A tipping hopper is raised by an actuator on each side. Each actuator stands well outboard, beyond the swinging suspension, and needs a fixed arm on the hopper to push against. Four arms a year.

Datum is the outer face of the hopper's side plate, with distances outwards positive. The plate is 3 mm thick. Directly behind it runs a square aluminium tube, 25 mm wide with 2 mm walls; both may be pierced. The frame is welded.

The actuator's eye is 19.8 mm wide, centred at +86. It turns on a shoulder screw with a 10 mm shoulder 25 mm long and an M8 thread 13 mm long, put in from outboard. The arm may reach +76.

The load is 1,000 N, square to the arm. The eye swings through a wide angle as the hopper tips.

At the plate the actuator's load makes 1,000 × 86 = 86 N m. A solid 25 mm bar of 6061-T6 carries that at 56 MPa, so the outer 76 mm is left at 25 mm diameter.

The inner end is turned to a 16 mm spigot, 30 mm long. It passes through the plate and both walls of the tube and stands 2 mm beyond for a weld. The shoulder rests on the plate and is welded there.

The spigot's root is the weak place. If the plate took no bending, it would see about 214 MPa, too much for welded 6061. The shoulder weld has to share the load, so the first pair gets a proof load.

At the outer end a 10 mm seat, 5 mm deep, holds the screw's shoulder and keeps bending off its thin neck. The M8 thread lies behind it.

The part in FreeCAD (millimetres):

```python
"""Lift boss. z runs outwards from the spigot's inner end, so the side plate's outer face (the brief's datum) is at z = 30.
Names in _U are distances from the hopper's centre plane."""

import FreeCAD as App
import Part
from FreeCAD import Vector

EDGE = 0.5  # lead-in chamfer of turned pieces
PIN_D = 10
PIN_SUNK = 5
AXLE_END_U = 255
END_TAP = PIN_SUNK + 17  # thread depth under a shoulder screw
RAIL_W = 25
PLATE_U, PLATE_T = 176, 3
LIFT_BOSS_OUT = [(16, RAIL_W + PLATE_T + 2), (25, AXLE_END_U - PLATE_U - PLATE_T)]


def half_section(points):
    """A closed face through points (radius, z)."""
    corners = [Vector(r, 0, z) for r, z in points]
    return Part.Face(Part.makePolygon(corners + corners[:1]))


(spigot_d, spigot_l), (boss_d, boss_l) = LIFT_BOSS_OUT
end = spigot_l + boss_l
tap_d, tap_depth = 8, END_TAP + 3

outside = [
    (spigot_d / 2 - EDGE, 0),
    (spigot_d / 2, EDGE),
    (spigot_d / 2, spigot_l),
    (boss_d / 2 - EDGE, spigot_l),
    (boss_d / 2, spigot_l + EDGE),
    (boss_d / 2, end - EDGE),
    (boss_d / 2 - EDGE, end),
]

# Thread and seat of a shoulder screw, with the drill's point and a 90 degree countersink.
seat = [
    (PIN_D / 2 + EDGE, end),
    (PIN_D / 2, end - EDGE),
    (PIN_D / 2, end - PIN_SUNK),
    (tap_d / 2, end - PIN_SUNK),
    (tap_d / 2, end - tap_depth),
    (0, end - tap_depth - 0.3 * tap_d),
]

boss = half_section([(0, 0)] + outside + seat).revolve(Vector(0, 0, 0), Vector(0, 0, 1), 360)

result = boss
Part.show(result)
```
